- With the meter unplugged, the supply-side contacts of its socket stay live. This part covers one of them against a round 12 mm fingertip and guides the meter's blade in.
- Datum: the centre of the contact's seat; heights run forward from it.
- Contact: 15 mm wide, 20 mm long upright, 25 mm high. Its sides bulge slightly when a blade enters.
- Blade: 19 x 2.4 mm, upright, entering on the axis.
- Insulating walls beside the contact end 4 mm up and can support the part.
- A metal nut, 20 mm long, lies in the contact. Each end has a round catch, 4.5 mm across and 1.5 mm deep, centred 4.6 mm up.
- A live wire lug begins 13 mm above the axis.
- It goes on last, from the front, without tools.
- It must not feed a flame.
- 40,000 a year.

The opening must admit a blade and refuse a finger. At 7.5 mm wide, it lets a 12 mm fingertip sink 6 - √(6² - 3.75²) = 1.3 mm, and the contact lies 1.8 mm down. A blade still has 2.5 mm to spare on each side. Lengthwise there is only 0.6 mm at each end, so two horns, 2.5 mm high, lead the blade in with sloping faces.

The cap is 21.4 x 24.6 mm outside. Inside, it leaves at least 1.6 mm beside the contact for its sides to bulge.

Slits free a tongue, 8 mm wide and 15 mm long, in each 2 mm end wall. Its barb hooks 0.5 mm into the nut. The strain in snapping on is about 1.5 x 2 x 0.5 / 13² = 0.9%, which polycarbonate bears. The lug is 0.7 mm away, enough for the tongue to spread.

Windows in the roof let pins of the mould form the barbs' catching faces, so no slides are needed. Red marks the live side.

The model, in OpenSCAD:

```openscad
// Guard. Its rim, at z = 0, lies 4 mm up from the centre of the contact's seat.

$fn = 96;
eps = 0.01;

JAW_L = 20;
GUARD = [21.4, 24.6];
GUARD_H = 22.8;
GUARD_WALL = 1.4;
GUARD_END = 2;
GUARD_R = 2.2;
GUARD_DRAFT = 0.5;
TOP_R = 1;
MOUTH_W = 7.5;
WINDOW = [12.6, 2.4];
HORN_H = 2.5;
HORN_FLARE = 1.4;
TONGUE_W = 8;
TONGUE_L = 15;
SLIT_W = 1.8;
BARB_W = 3;
BARB_H = 2.1;
BARB_CATCH = 0.5;
BARB_RAMP = 1.6;
DRAFT = 1;
PLAY = 0.2;

room = GUARD_H - GUARD_WALL;
horn = WINDOW[0] / 2;
crest = GUARD_H + HORN_H;
inner = [GUARD[0] - 2 * GUARD_WALL, GUARD[1] - 2 * GUARD_END];
wall = inner[1] / 2 - room * tan(GUARD_DRAFT);
rim = inner[1] / 2;
catch = BARB_H;
tip = JAW_L / 2 - BARB_CATCH;

// hull of a child set in each corner of a rectangle with corner radius r
module corners(size, r) {
    hull()
        for (x = [-1, 1], y = [-1, 1])
            translate([x * (size[0] / 2 - r), y * (size[1] / 2 - r), 0])
                children();
}

module both_ends() {
    children();
    mirror([0, 1, 0]) children();
}

// a profile in y and z, extruded along x, at both ends
module end_profile(width) {
    both_ends()
        rotate([90, 0, 90])
            linear_extrude(width, center = true)
                children();
}

module body() {
    steps = 24;
    r = GUARD_R - (GUARD_H - TOP_R) * tan(GUARD_DRAFT) - TOP_R / cos(GUARD_DRAFT);
    corners(GUARD, GUARD_R)
        rotate_extrude()
            polygon(concat(
                [[0, 0], [GUARD_R, 0]],
                [for (i = [0 : steps])
                    let (a = GUARD_DRAFT + (90 - GUARD_DRAFT) * i / steps)
                    [r + TOP_R * cos(a), GUARD_H - TOP_R + TOP_R * sin(a)]],
                [[0, GUARD_H]]
            ));
}

// a rounded horn on each end wall
module horns() {
    steps = 24;
    r = (horn * horn + HORN_H * HORN_H) / (2 * HORN_H);
    half = asin(horn / r);
    top = crest + PLAY;
    intersection() {
        rotate([90, 0, 0])
            linear_extrude(2 * GUARD[1], center = true)
                polygon(concat(
                    [[-horn, GUARD_H], [-horn, room], [horn, room], [horn, GUARD_H]],
                    [for (i = [steps - 1 : -1 : 1 - steps])
                        let (a = half * i / steps)
                        [r * sin(a), crest - r + r * cos(a)]]
                ));
        end_profile(GUARD[0])
            polygon([
                [wall, room - 1],
                [GUARD[1] / 2 - (room - 1) * tan(GUARD_DRAFT), room - 1],
                [GUARD[1] / 2 - top * tan(GUARD_DRAFT), top],
                [wall, top]
            ]);
    }
}

module cavity() {
    r = GUARD_R - GUARD_WALL;
    corners(inner, r)
        translate([0, 0, -eps])
            cylinder(h = room + eps,
                     r1 = r + eps * tan(GUARD_DRAFT),
                     r2 = r - room * tan(GUARD_DRAFT));
}

module mouth() {
    translate([-MOUTH_W / 2, -wall, room - eps])
        cube([MOUTH_W, 2 * wall, GUARD_WALL + 2 * eps]);
    both_ends()
        translate([-horn, wall - WINDOW[1], room - eps])
            cube([WINDOW[0], WINDOW[1], GUARD_WALL + 2 * eps]);
}

module slits() {
    low = SLIT_W / 2 + eps * tan(DRAFT);
    high = SLIT_W / 2 - TONGUE_L * tan(DRAFT);
    rotate([90, 0, 0])
        linear_extrude(2 * GUARD[1], center = true)
            for (side = [-1, 1])
                translate([side * (TONGUE_W + SLIT_W) / 2, 0])
                    polygon([[-low, -eps], [low, -eps], [high, TONGUE_L], [-high, TONGUE_L]]);
}

difference() {
    union() {
        body();
        horns();
    }
    cavity();
    mouth();
    // the horns' sloping faces lead a blade into the mouth
    end_profile(2 * horn)
        polygon([
            [wall, room],
            [wall + HORN_FLARE, crest + PLAY],
            [wall - eps, crest + PLAY],
            [wall - eps, room]
        ]);
    // slits free a tongue in each end wall
    slits();
    // over each barb the wall is drafted toward the mouth
    end_profile(BARB_W)
        polygon([[tip, catch], [rim, catch], [2 * rim - wall, GUARD_H], [tip, GUARD_H]]);
}

// barbs on the tongues snap into the nut's catches and leave the contact's sides free
end_profile(BARB_W)
    polygon([
        [rim, 0],
        [rim + eps, 0],
        [rim + eps, catch],
        [tip, catch],
        [tip, BARB_RAMP]
    ]);
```
